One of these closes each end of a laser cutter's table and ties its two side beams together. Measure x from the table's middle, to the right as you face that end from outside, and z from the floor. The side beams' inner faces are at x ±930, from z 210 to 610. At the rear end two fume ducts, 202 mm outside with a seam, pass through at x ±790, z 400, each with four M6 flange screws on a 240 mm circle. Damper leads in 22 mm grommets pass at x ±665, z 300. An oil pump hangs there on two M6 screws at x 245 and 355, z 490, and an earth screw M5 sits at x -400, z 290. A 2 mm cover lies on the outer face at both ends, held by M5 screws at x ±500, z 320 and 500; the front cover has no duct openings. Three M5 screws at x -620, 0 and 620, z 284, pass outward to a front panel. The share of the carriage's braking force is 230 N across the table. We need 240 a year.

I cut it from 8 mm S235 and fold it once, then weld it between the side beams. The force is small; the thickness is there for the threads. An M6 gets eight turns in 8 mm, so pump, ducts and covers screw straight in without nuts behind the plate.

The web is 338 mm high and 1,860 mm long. Its top edge folds 100 mm inward, with a 12 mm inner radius, and keeps the long edge from waving. The duct holes are 210 mm and sit 1 mm above the duct's axis, which leaves at least 3 mm round the duct for its seam.

Both ends use the same part. The front one carries duct and pump holes that it doesn't need, but its plain cover closes them, and the shop keeps one blank instead of two.

CAD program (CadQuery, mm):

```python
"""End member."""

import math
import cadquery as cq

SKIN = 2
PANEL_LOW = 267
BED_IN = 930
BED_LOW = 210
CROSS_LOW, CROSS_TOP, CROSS_W, CROSS_T = BED_LOW + SKIN, 550, 100, 8
DUCT_X = 790
DUCT_Z = 400
DUCT_HOLE = 210
DAMPER_LEAD = (665, 300)
INLET_D = 22
METRIC = {5: (0.8, 5.5, 8.5)}  # pitch, clearance hole, head
BOTH = (1, -1)


def both(half):
    return -half, half


def polar(r, angle):
    return r * math.cos(math.radians(angle)), r * math.sin(math.radians(angle))


def ring_of(d, count, first=45):
    return [polar(d / 2, first + 360 * k / count) for k in range(count)]


def row(length, pitch, margin=20):
    count = int((length - 2 * margin) // pitch)
    return [pitch * (k - count / 2) for k in range(count + 1)]


# Screw places on the web, as (x, z)
PUMP_SCREWS = [(300 + x, 420 + 70) for x in both(55)]
DUCT_SCREWS = [(side * DUCT_X + x, DUCT_Z + z) for side in BOTH for x, z in ring_of(240, 4)]
SURROUND_SCREWS = [(x, z) for x in both(500) for z in (320, 500)]
PANEL_LOW_SCREWS = [(x, PANEL_LOW + 17) for x in row(1280, 620)]
EARTH_SCREW = [(-400, 290)]


def web_holes(member, d, centres):
    """Round holes through the upright web."""
    return member.cut(cq.Workplane("XZ").pushPoints(centres).circle(d / 2).extrude(-CROSS_T))


def duct_holes(member):
    """With room for the duct's seam, and a way for the dampers' lead."""
    member = web_holes(member, DUCT_HOLE, [(x, DUCT_Z + 1) for x in both(DUCT_X)])
    return web_holes(member, INLET_D, [(x, DAMPER_LEAD[1]) for x in both(DAMPER_LEAD[0])])


def cross_web():
    """Folded sheet, with bend radii."""
    radius = 1.5 * CROSS_T
    web = (
        cq.Workplane("YZ")
        .polyline([
            (0, CROSS_LOW),
            (CROSS_T, CROSS_LOW),
            (CROSS_T, CROSS_TOP - CROSS_T),
            (CROSS_W, CROSS_TOP - CROSS_T),
            (CROSS_W, CROSS_TOP),
            (0, CROSS_TOP),
        ])
        .close()
        .extrude(BED_IN, both=True)
        .edges(cq.selectors.NearestToPointSelector((0, 0, CROSS_TOP)))
        .fillet(radius + CROSS_T)
        .edges(cq.selectors.NearestToPointSelector((0, CROSS_T, CROSS_TOP - CROSS_T)))
        .fillet(radius)
    )
    return duct_holes(web)


def make_end_member():
    member = cross_web()
    member = web_holes(member, 5, SURROUND_SCREWS + EARTH_SCREW)
    member = web_holes(member, 6, DUCT_SCREWS + PUMP_SCREWS)
    return web_holes(member, METRIC[5][1], PANEL_LOW_SCREWS)


result = make_end_member()
```
